- One of four posts that carry the upper body of a show robot. Heights are from the post's foot.
- It stands on a 25.4 mm wide steel rail and meets a steel plate 521.65 mm above; both joints are permanent.
- A shelf's flange is shimmed against its rear face, with a captive M5 nut at 375 mm. The screw is driven from the front.
- On the left-hand post, a bracket for a 2.4 kg recorder lies on the outer side face, with 4.2 mm tapping screws at 168 and 196 mm.
- The four posts share a 120 N sideways shove on the body above.
- Needed: 24 a year, left and right together.

Each post takes 30 N of sway. If the top gave no fixing, that would be 30 × 522 = 15.7 N m at the foot, or 14 MPa in a 25.4 mm square tube with a 1.6 mm wall. Mild steel tube is therefore ample, matches the rail's width and welds at both ends. It is sawn to 521.65 mm and drilled.

The shelf's screw shouldn't squeeze the hollow tube. Its head passes through a 10 mm hole in the front wall and bears on the inside of the rear wall, which has a 5.5 mm hole. The 3.3 mm pilot holes for the bracket go through both side walls, so one part serves left and right.

CAD program (CadQuery, mm):

```python
"""Front upright. Lies along x, which points up in the robot, with its middle on x = 0; its +y face is the front one.

BASE_FOOT, TOWER_TOP, SHELF_Z and RECORDER_ROWS are heights above the floor; the post's foot stands at 70.
"""

import cadquery as cq

THICK_PLATE = 6.35
SHELL_WALL = 4
PANEL_WALL = 3
BASE_FOOT = 70
BASE_TOP = 605
RECESS = PANEL_WALL
WAIST = BASE_TOP - RECESS
CLEAR = {3: 3.4, 4: 4.5, 5: 5.5, 6: 6.6, 8: 9}  # clearance holes
ACCESS = {4: 9, 5: 10, 6: 12}
PILOT = 3.3
TUBE, TUBE_WALL, TUBE_R = 25.4, 1.6, 2
TOWER_TOP = WAIST - SHELL_WALL - THICK_PLATE
SHELF_Z = 462
SHELF_BOLT = 17
RECORDER_ROWS = (238, 266)


def tube(length, height=TUBE, width=TUBE):
    """Steel tube along x, about its middle."""
    bore = (
        cq.Workplane("XY")
        .box(length, width - 2 * TUBE_WALL, height - 2 * TUBE_WALL)
        .edges("|X")
        .fillet(TUBE_R - TUBE_WALL)
    )
    return cq.Workplane("XY").box(length, width, height).edges("|X").fillet(TUBE_R).cut(bore)


UPRIGHT_L, UPRIGHT_Z = TOWER_TOP - BASE_FOOT, (TOWER_TOP + BASE_FOOT) / 2

front = cq.Workplane("ZX", origin=(0, TUBE / 2, 0))
side = cq.Workplane("XY", origin=(0, 0, TUBE / 2))

result = (
    tube(UPRIGHT_L)
    .copyWorkplane(front)
    .pushPoints([(0, SHELF_Z - SHELF_BOLT - UPRIGHT_Z)])
    .cboreHole(CLEAR[5], ACCESS[5], 4)
    .copyWorkplane(side)
    .pushPoints([(z - UPRIGHT_Z, 0) for z in RECORDER_ROWS])
    .hole(PILOT)
)
```
